- Pressed with a 0.6 x 3.5 mm screwdriver, it opens a live spring clamp; the tool must touch only this part.
- Datum: centre of its top face at rest; x toward the wire, depths downward.
- Shaft: 3.9 square, floor at depth 4.45. A key on the inner wall is 0.45 high, 1.56 wide at its foot, with 50° flanks.
- Below the floor: a passage 2.85 wide, x -0.4 to 1.9, narrowing to 1.82 at depth 13.3. There a lip begins a groove 1.1 wide, out to x 2.5, open below depth 14.6.
- Spring loop beside the passage: radius 2.25, centre x -2.04, depth 9.5.
- Spring leg to press: at x 1.27, depth 14.8, sloping 11° down outward. It needs 2.25 of travel, pushes back with up to 25 N, and lifts the part again.
- Hard stop: 40 N from the hand.
- It clicks in from above and must stay in.
- Damp cabinet air, up to 100 °C, V-0.
- Six million a year.

A sliding fit with 0.15 mm a side mustn't swell shut in damp air, so I choose PBT-GF30 V0 over a polyamide. Six million small pieces call for a mould with many cavities.

The head is 3.6 square and 2.2 deep. Over a shaft floor at 4.45 that gives exactly the 2.25 of travel. A notch fits the key, so the part goes in only one way round. The slot on top is 0.8 wide, for the 0.6 blade.

The stem is 2.4 wide. It starts 2 thick under the head and thins to 1.1 to pass the spring's loop. In plain compression 25 N gives 9.5 MPa there. Its rounded nose, radius 0.4, slides on the leg as the leg turns.

A barb 0.6 proud springs under the lip, with 0.53 of catch. The stem alone would have 0.44 of room toward the loop, so a hump 0.4 high fills it to 0.07 and keeps the barb well under its lip.

The part in FreeCAD (millimetres):

```python
"""Button. About the middle of its top face."""

from math import atan2, copysign, cos, radians, sin, sqrt, tan
import FreeCAD as App
import Part
from FreeCAD import Vector

HEIGHT = 24.4
STEP = 0.05
RUN = 0.15
CUSP_R = 0.35
BAR_Z = 3
TONGUE_X = 2.5
SPRING_T = 0.45
SPRING_R = 1.8
LEAN, WAIST_ANGLE, SHELF_ANGLE = 30, 104, 11  # the back from upright; the others below level
RUNS = [(7.5, -LEAN),  # heel, on the tongue: length, the bend that follows
        (2.8, LEAN + 90 + WAIST_ANGLE),  # back, then the loop
        (2.55, SHELF_ANGLE - WAIST_ANGLE)]  # waist; the shelf for the button follows
MID_R = SPRING_R + SPRING_T / 2


def pos(x, z):
    return App.Placement(Vector(x, 0, z), App.Rotation())


def turn(angle):
    return App.Placement(Vector(), App.Rotation(Vector(0, 1, 0), angle))


SEAT = pos(TONGUE_X + SPRING_T / 2, BAR_Z + STEP) * turn(-90 - LEAN)
start = SEAT * turn(LEAN)  # of each straight, in the middle of the strip
for run, bend in RUNS:
    centre = pos(0, copysign(MID_R, bend))
    start = start * pos(run, 0) * centre.inverse() * turn(bend) * centre
SHELF = (start * pos(0, SPRING_T / 2)).Base
BUTTON_X, BUTTON_Z, HEAD = 4.85, HEIGHT + 0.1, 3.6
NOTCH_W, NOTCH_DEEP, NOTCH_ANGLE = 1.7, 0.45, 50
BLADE_W, BLADE_DEEP, HOLLOW_D, DISH_R, DISH_DEEP = 0.8, 0.6, 2, 2.5, 0.15
FLAT_H = 1.2
HEAD_H = 2.2
STEM_X, STEM_T, STEM_W, NECK_T, NECK_H = 6.6, 1.1, 2.4, 2, 4
BARB, BARB_W, BARB_LAND, BARB_H, LIP_Z = 0.6, 0.8, 0.3, 1, 11.2
HUMP, HUMP_L, HUMP_Z = 0.4, 2.4, 14.5
NOSE_R, NOSE_ANGLE = 0.4, 25
NOSE_X = STEM_X - NOSE_R
NOSE_Z = SHELF.z + NOSE_R / cos(radians(SHELF_ANGLE)) - (NOSE_X - SHELF.x) * tan(radians(SHELF_ANGLE))


def head_outline():
    """A button's head, with its guide notch toward the middle of the block."""
    side, mouth = HEAD / 2, NOTCH_W / 2
    floor = mouth - NOTCH_DEEP / tan(radians(NOTCH_ANGLE))
    points = [(-side, -side), (side, -side), (side, side), (-side, side),
              (-side, mouth), (-side + NOTCH_DEEP, floor), (-side + NOTCH_DEEP, -floor), (-side, -mouth),
              (-side, -side)]
    return Part.Face(Part.makePolygon([Vector(x, y, 0) for x, y in points]))


def upright(points):
    """Straight edges through points (x, z)."""
    return Part.makePolygon([Vector(x, 0, z) for x, z in points]).Edges


def arc(a, b, c):
    return Part.Arc(Vector(*a), Vector(*b), Vector(*c)).toShape()


def extrude_both(edges, width):
    """An upright profile, extruded to both sides of the middle."""
    solid = Part.Face(Part.Wire(edges)).extrude(Vector(0, width, 0))
    return solid.translated(Vector(0, -width / 2, 0))


outer, lip = STEM_X - BUTTON_X, LIP_Z - BUTTON_Z
inner, hump = outer - STEM_T, HUMP_Z - BUTTON_Z
nose_x, nose_z = outer - NOSE_R, NOSE_Z - BUTTON_Z
point = nose_z - NOSE_R / tan(radians(NOSE_ANGLE / 2))

# the stem passes the spring's loop and ends in a sloped nose
slope = radians(NOSE_ANGLE)
middle = (radians(180) - slope) / 2
nose_end = (nose_x - NOSE_R * cos(slope), nose_z - NOSE_R * sin(slope))
edges = upright([(outer, nose_z), (outer, -HEAD_H), (outer - NECK_T, -HEAD_H), (inner, -HEAD_H - NECK_H),
                 (inner, hump + HUMP_L / 2)])
# a hump bears on the spring's loop, so that the barb can't swing off its lip
edges.append(arc((inner, 0, hump + HUMP_L / 2), (inner - HUMP, 0, hump), (inner, 0, hump - HUMP_L / 2)))
edges += upright([(inner, hump - HUMP_L / 2), (inner, point + STEM_T / tan(slope)), nose_end])
edges.append(arc((nose_end[0], 0, nose_end[1]),
                 (nose_x + NOSE_R * cos(middle), 0, nose_z - NOSE_R * sin(middle)),
                 (outer, 0, nose_z)))
stem = extrude_both(edges, STEM_W)

# the stem bends until this barb springs under the housing's lip
barb = extrude_both(upright([(outer, lip - BARB_H), (outer + BARB, lip - BARB_LAND), (outer + BARB, lip),
                             (outer, lip), (outer, lip - BARB_H)]), BARB_W)
head = head_outline().extrude(Vector(0, 0, -HEAD_H))
button = stem.fuse(barb).fuse(head).removeSplitter()

# a flat keeps the gate's mark off the shaft
button = button.cut(Part.makeBox(2 * HEAD, 2 * RUN, 2 * FLAT_H, Vector(-HEAD, HEAD / 2 - RUN, -HEAD_H - FLAT_H)))

# for a screwdriver blade of 0.6 x 3.5, or a point
blade, hollow = BLADE_W / 2, HOLLOW_D / 2
cusp_x = blade + CUSP_R
cusp_y = sqrt((hollow + CUSP_R) ** 2 - cusp_x ** 2)
cusp = atan2(cusp_y, cusp_x)
end_x, end_y = hollow * cos(cusp), hollow * sin(cusp)
mid_x, mid_y = cusp_x - CUSP_R * cos(cusp / 2), cusp_y - CUSP_R * sin(cusp / 2)
half = [Part.makeLine(Vector(blade, -HEAD, 0), Vector(blade, -cusp_y, 0)),
        arc((blade, -cusp_y, 0), (mid_x, -mid_y, 0), (end_x, -end_y, 0)),
        arc((end_x, -end_y, 0), (hollow, 0, 0), (end_x, end_y, 0)),
        arc((end_x, end_y, 0), (mid_x, mid_y, 0), (blade, cusp_y, 0)),
        Part.makeLine(Vector(blade, cusp_y, 0), Vector(blade, HEAD, 0)),
        Part.makeLine(Vector(blade, HEAD, 0), Vector(-blade, HEAD, 0))]
other_half = [edge.rotated(Vector(), Vector(0, 0, 1), 180) for edge in half]
slot = Part.Face(Part.Wire(half + other_half)).extrude(Vector(0, 0, -BLADE_DEEP))
button = button.cut(slot)

dish = Part.makeSphere(DISH_R, Vector(0, 0, DISH_R - BLADE_DEEP - DISH_DEEP), Vector(0, 1, 0))
below = Part.makeBox(2 * HEAD, 2 * HEAD, HEAD_H, Vector(-HEAD, -HEAD, -BLADE_DEEP - HEAD_H))
button = button.cut(dish.common(below))

result = button
Part.show(result)
```
